- A scrap grab's tine is a hollow box. Its upper half holds a cylinder and is open at the knee, so scrap can get in. This piece shuts off the lower half.
- **Side plates:** inner faces 144 mm apart.
- **Datum:** the point where the closing plane meets the shell; x runs along that plane toward the tine's back.
- **Back plate:** its 40 mm thick end face lies in the plane, from x = 194 to 234.
- **Web:** a 40 mm plate in the middle, with its end in the same plane.
- **Room above the plane:** the nearest plate on the sides is 41 mm away.
- **Load:** a lump that carries the grab's weight of 19 kN, doubled for the knock to about 40 kN, on some 100 mm of the length.
- **Quantity:** 150 a year, welded in the yard if damaged.

A plain rectangle does this job: 232 × 144 mm, plasma cut from 30 mm S355 and welded to the side plates and the back plate.

It lies on the end faces of back plate and web, so a lump presses it onto them and the welds aren't the only support. It stops 2 mm short of the tine's back, which leaves an edge for the weld.

For the thickness I ignore the web and let the plate span 144 mm between the sides. The moment is 40,000 × 144 / 4 = 1.44 kN m. Over 100 mm of length, 30 mm plate has a section modulus of 15,000 mm³ and sees 96 MPa. On the same assumption, a 15 mm plate would see 384 MPa and yield. The 30 mm plate keeps a margin against dents and stays 11 mm clear of the nearest plate above.

CAD program (FreeCAD, mm):

```python
"""Bulkhead."""

from math import cos, radians, sin, sqrt

import FreeCAD as App
import Part
from FreeCAD import Vector


def polar(length, angle):
    return Vector(length * cos(radians(angle)), length * sin(radians(angle)), 0)


def leaving(point, angle, centre, radius):
    """Where the line through the point leaves the circle."""
    along = (centre - point).dot(polar(1, angle))
    return point + polar(along + sqrt(radius**2 - (centre - point).Length ** 2 + along**2), angle)


BRACKET_T, BRACKET_GAP = 25, 86
BRACKET_OUT = BRACKET_GAP / 2 + BRACKET_T
SPOT_DEPTH = 2
THRUST_T = 5
THRUST_PLAY = 1
SIDE_IN = BRACKET_OUT - SPOT_DEPTH + THRUST_T + THRUST_PLAY
BOWL, BOWL_R = Vector(372, -432, 0), 250
KNEE, KNEE_R, KNEE_END = Vector(690, -398, 0), 200, -30
BELLY_R = 670
BELLY = KNEE - polar(BELLY_R - KNEE_R, KNEE_END)
BULKHEAD_T = 30
BACK_START = -39
BULKHEAD_FOOT = leaving(BELLY, BACK_START, BOWL, BOWL_R)
BULKHEAD_LENGTH = BELLY_R - 2 - (BULKHEAD_FOOT - BELLY).Length

bulkhead = Part.makeBox(BULKHEAD_LENGTH, 2 * SIDE_IN, BULKHEAD_T, Vector(0, -SIDE_IN, 0))

result = bulkhead
Part.show(result)
```
